Design the back and sides of the recess in a robot's front. Datum: your panel's front face, on the centre line; heights are above the floor the robot runs on.

- Shell opening: 80 x 38 mm, centred at 73.
- Mounting: M3 nuts behind, at ±52, heights 50 and 86.
- Two live copper charging plates, 32 x 18 x 4 mm, at ±20, height 65, each with two M4 screws 14 mm apart. The outer screws pass through copper rings, 10.5 mm across and 3 mm thick, that must be clamped metal to metal. 27 V, 45 A.
- Range sensor, 24 x 13 mm, at height 85, on M3 screws 37 mm apart; its lead, with a 5-way JST XH plug, goes out behind.
- Switch and lamp with 8 mm barrels 16 mm long, at ±31, height 85. The button stands 4.5 mm off its seat and should end 2 to 3 mm behind the shell, whose face is 16 mm ahead.

2,000 a year.

It holds live contacts apart and has seats at several depths, so I mould it in one piece. PA6-GF30 insulates and is stiff in thin walls. The mould parts at the flat back.

The panel is 2.5 mm thick, less than the 3 mm rings, so plate, ring and lug clamp on each other and not on plastic. A frame 9.5 mm deep forms the recess's sides and stiffens the panel. Two ears reach the mounting nuts.

The plates have an 8 mm gap. A barrier in it stands 6.5 mm high, 2.5 mm proud of the copper, so a flat scrap of metal cannot lie across both. A ledge divides them from the sensor above.

Switch and lamp stand on 9 mm bosses: 16 - 9 - 4.5 puts the button 2.5 mm behind the shell, leaving 4.5 mm for the nut. Most inside corners have a 1.25 mm radius, cut away flat under the sensor so it seats squarely.

The model, in CadQuery:

```python
"""Nose block. The back and sides of the front recess; z points forward."""

import math
import cadquery as cq

SEAM_Z = 76
WALL = 2.5
INSIDE_R = WALL / 2  # where two moulded walls meet
RECESS_W, RECESS_H, RECESS_Z = 80, 38, 73
NOSE_DEPTH = 9.5
NOSE_SCREW_X = 52
NOSE_SCREW_Z = (50, 86)
CONTACT_X = 20
CONTACT_Z = 65
CONTACT_HOLES = 14
EYE_Z, EYE_HOLES, EYE_WINDOW, EYE_BODY, BUTTON_X, BUTTON_BOSS_D, BUTTON_BOSS_H = 85, 37, (14, 7), (24, 13), 31, 11.6, 9
NOSE_SCREWS = [(side * NOSE_SCREW_X, z) for side in (1, -1) for z in NOSE_SCREW_Z]
CONTACT_SCREWS = [(side * (CONTACT_X + out * CONTACT_HOLES / 2), CONTACT_Z) for out in (1, -1) for side in (1, -1)]  # the outer two take the lugs
BRIDGE_D = 10.5
CLEAR = {3: 3.4, 4: 4.5, 5: 5.5, 6: 6.6}


def polar(r, angle, x=0, y=0):
    return x + r * math.cos(math.radians(angle)), y + r * math.sin(math.radians(angle))


def circle_of(d, count, start=0, x=0, y=0):
    return [polar(d / 2, start + k * 360 / count, x, y) for k in range(count)]


def rounded(width, height, r, y):
    """A rounded rectangle centred at height y, ready to extrude."""
    sketch = cq.Sketch().push([(0, y)]).rect(width, height).reset().vertices().fillet(r).reset()
    return cq.Workplane("XY").placeSketch(sketch)


def nose_panel():
    """The nose block's panel, with its two ears; y is the height over the floor."""
    middle = rounded(RECESS_W + 2 * WALL + 3, RECESS_H + 2 * WALL + 3, 4, RECESS_Z).extrude(-WALL)
    ears = rounded(2 * NOSE_SCREW_X + 12, NOSE_SCREW_Z[1] - NOSE_SCREW_Z[0] + 12, 5, sum(NOSE_SCREW_Z) / 2).extrude(-WALL)
    return middle.union(ears)


def at_wall_foot(edge):
    """True for the edges where the walls stand on the panel, not for the panel's own rim."""
    box = edge.BoundingBox()
    return (
        max(abs(box.zmin), abs(box.zmax)) < 0.1
        and max(-box.xmin, box.xmax) < RECESS_W / 2 + WALL + 0.5
        and box.ymax < RECESS_Z + RECESS_H / 2 + WALL + 0.5
    )


block = (
    nose_panel()
    .union(rounded(RECESS_W + 2 * WALL, RECESS_H + 2 * WALL, 2 + WALL, RECESS_Z).extrude(NOSE_DEPTH, taper=1))
    .cut(rounded(RECESS_W, RECESS_H, 2, RECESS_Z).extrude(NOSE_DEPTH, taper=-1))
    # ledge between the sensor and the contacts
    .pushPoints([(0, SEAM_Z + 0.5)])
    .rect(RECESS_W + WALL, 1.8)
    .extrude(NOSE_DEPTH - 0.5, taper=1)
    # barrier between the contacts
    .pushPoints([(0, CONTACT_Z - 0.5)])
    .rect(1.8, 24)
    .extrude(NOSE_DEPTH - 3, taper=1)
)
block = block.edges().filter(at_wall_foot).fillet(INSIDE_R)

# flat seat for the range sensor
block = block.pushPoints([(0, EYE_Z)]).rect(*[size + 0.4 for size in EYE_BODY]).cutBlind(INSIDE_R)

# bosses that bring switch and lamp to the mouth
for x, y in circle_of(2 * BUTTON_X, 2, 0, 0, EYE_Z):
    boss = cq.Solid.makeCone(BUTTON_BOSS_D / 2, BUTTON_BOSS_D / 2 - 0.15, BUTTON_BOSS_H, cq.Vector(x, y, 0))
    bore = cq.Solid.makeCone(4.1, 4.25, WALL + BUTTON_BOSS_H, cq.Vector(x, y, -WALL))
    block = block.union(cq.Workplane(obj=boss)).cut(cq.Workplane(obj=bore))

for d, places in (
    (CLEAR[3], NOSE_SCREWS + circle_of(EYE_HOLES, 2, 0, 0, EYE_Z)),
    (BRIDGE_D + 0.4, CONTACT_SCREWS[:2]),
    (CLEAR[4], CONTACT_SCREWS[2:]),
):
    block = block.pushPoints(places).circle(d / 2).cutBlind(-WALL)

# passes the range sensor's plug
block = block.cut(rounded(*EYE_WINDOW, 1, EYE_Z).extrude(-WALL))

result = block
```
